Front fork of a child's wooden balance bike, 20,000 a year.

Datum: front axle; x across, y up the steering axis, z rearward.

- Wheel: tyre 310 mm across and 47 wide. Hub and spacers measure 78 mm over their 22 mm feet. M8 axle bolt, with a sleeve nut on the left, barrel 10 x 14 mm. Keep at least 12 mm round the tyre for fingers.
- Steering rod: 10 x 220 mm, on the axis, dropped in from the top. It needs support above and below the head, must not stand in water, and must come out again.
- Head socket: a metal tray glued in from behind, centred at y = 283.5 and 134 mm long. Its flange is 69.6 wide with its front face at z = 6; its body is 41.6 wide and ends at z = -8, where it must not touch.
- Handlebar: underside at y = 402, two M6 bolts at x = ±25 reaching 38 mm down into 10 x 14 cross dowels.
- 1 kN fore and aft at the axle; 45 Nm of steering torque through the socket's flanges.

One flat board can hold wheel, head and bar, so the fork is routed from 25 mm birch plywood and varnished except where it is glued. The kerb blow sets the thickness. At the arch it puts 134 Nm on two legs 21 mm wide, about 32 MPa; 18 mm board would see about 60. Beside the pocket it is about 34 MPa, near the limit, so this needs a test.

The stepped pocket is 70 x 6.5 mm, then 42 mm wide to a depth of 21. The flanges bear on 18.5 mm of wood, and the 4 mm front stays 0.5 mm clear of the tray. The corners have the cutter's 3.5 mm radius.

The arch peaks at y = 172, which leaves 17 mm above the tyre and 14.5 at its shoulders. The rod's bore is 10.2 mm and ends below the pocket. A 5 mm hole runs on to the arch; it drains the bore and lets the rod be pushed out.

CAD program (FreeCAD, mm):

```python
"""Fork. x runs to the bike's right, y up the steering axis, z out of its back."""

import FreeCAD as App
import Part
from FreeCAD import Vector

EDGE_R = 3
AXLE_NUT_L = 14
M6_HOLE = 6.5
M8_HOLE = 8.2
M8_NUT_HOLE = 10.2
BAR_BOLT_L = 60
TUBE_L = 122
TUBE_W = 222
BUSH_FLANGE = 2
ROD_HOLE = 10.2
ROD_DEEP = 220.5
DRAIN_D = 5
FORK_T, FORK_TOP, FORK_TIP = 25, 402, -23
FORK_W, FORK_NECK, FORK_GAP, FORK_CROTCH = 120, 88, 78, 172
FORK = [(0, FORK_CROTCH, 0), (FORK_GAP / 2, FORK_CROTCH, 38), (FORK_GAP / 2, FORK_TIP, 10), (FORK_W / 2, FORK_TIP, 10),
        (FORK_W / 2, 220, 300), (FORK_NECK / 2, 330, 300), (FORK_NECK / 2, FORK_TOP, 0), (0, FORK_TOP, 0)]
POCKET_W, POCKET_DEEP, POCKET_R, END_PLAY = 42, 21, 3.5, 1
MOUTH_W, MOUTH_DEEP = 70, 6.5  # at full steering lock a 12 mm rod, standing for a finger, still fits between the fork and the bolt heads on the frame behind it
SOCKET_END = 3.5
GLUE_LINE = 0.2
SOCKET_L = TUBE_L + 2 * BUSH_FLANGE + END_PLAY
POCKET_L = SOCKET_L + 2 * (SOCKET_END + GLUE_LINE)
POCKET_MID = TUBE_W - BUSH_FLANGE + SOCKET_L / 2
DOWEL_L = 14
DOWEL_HOLE = 9.8
DOWEL_DROP = 30
DOWEL_DEEP = (FORK_T + DOWEL_L) / 2
BAR_T = 22
BAR_BOLTS = (-25, 25)
BAR_BOLT_DEEP = BAR_BOLT_L - BAR_T + 4


def both_sides(half):
    """Corners from centre line to centre line, completed by their mirror image."""
    return half[1:-1] + [(-x, y, r) for x, y, r in half[-2:0:-1]]


def drilled(start, direction, diameter, deep):
    """A drilled hole with its point, from start along the unit vector direction."""
    bore = Part.makeCylinder(diameter / 2, deep, start, direction)
    point = Part.makeCone(diameter / 2, 0, 0.3 * diameter, start + direction * deep, direction)
    return bore.fuse(point)


corners = both_sides(FORK)
points = [Vector(x, y, -FORK_T / 2) for x, y, r in corners]
fork = Part.Face(Part.makePolygon(points + points[:1])).extrude(Vector(0, 0, FORK_T))
for x, y, r in corners:
    if r:
        fork = fork.makeFillet(r, [e for e in fork.Edges if e.CenterOfMass.isEqual(Vector(x, y, 0), 1e-4)])
# the rims of front and back, except along the top
rims = [e for e in fork.Edges if abs(e.CenterOfMass.z) > 1 and e.CenterOfMass.y < FORK_TOP - 1]
fork = fork.makeFillet(EDGE_R, rims)

for width, deep in ((MOUTH_W, MOUTH_DEEP), (POCKET_W, POCKET_DEEP)):  # stepped pocket for the head socket
    pocket = Part.makeBox(width, POCKET_L, deep, Vector(-width / 2, POCKET_MID - POCKET_L / 2, FORK_T / 2 - deep))
    pocket = pocket.makeFillet(POCKET_R, [e for e in pocket.Edges if e.BoundBox.ZLength > deep / 2])
    fork = fork.cut(pocket)

for x in BAR_BOLTS:
    fork = fork.cut(
        Part.makeCylinder(DOWEL_HOLE / 2, DOWEL_DEEP, Vector(x, FORK_TOP - DOWEL_DROP, FORK_T / 2), Vector(0, 0, -1))
    )

top = Vector(0, FORK_TOP, 0)
down = Vector(0, -1, 0)
fork = fork.cut(drilled(top, down, ROD_HOLE, ROD_DEEP))
# drains the bore, and lets the rod be pushed out
fork = fork.cut(Part.makeCylinder(DRAIN_D / 2, FORK_TOP - FORK_CROTCH + 1, top, down))
for x in BAR_BOLTS:
    fork = fork.cut(Part.makeCylinder(M6_HOLE / 2, BAR_BOLT_DEEP, top + Vector(x, 0, 0), down))

axle = Vector(-FORK_W / 2, 0, 0)
right = Vector(1, 0, 0)
fork = fork.cut(Part.makeCylinder(M8_HOLE / 2, FORK_W, axle, right))
fork = fork.cut(drilled(axle, right, M8_NUT_HOLE, AXLE_NUT_L + 1))

result = fork.removeSplitter()
Part.show(result)
```
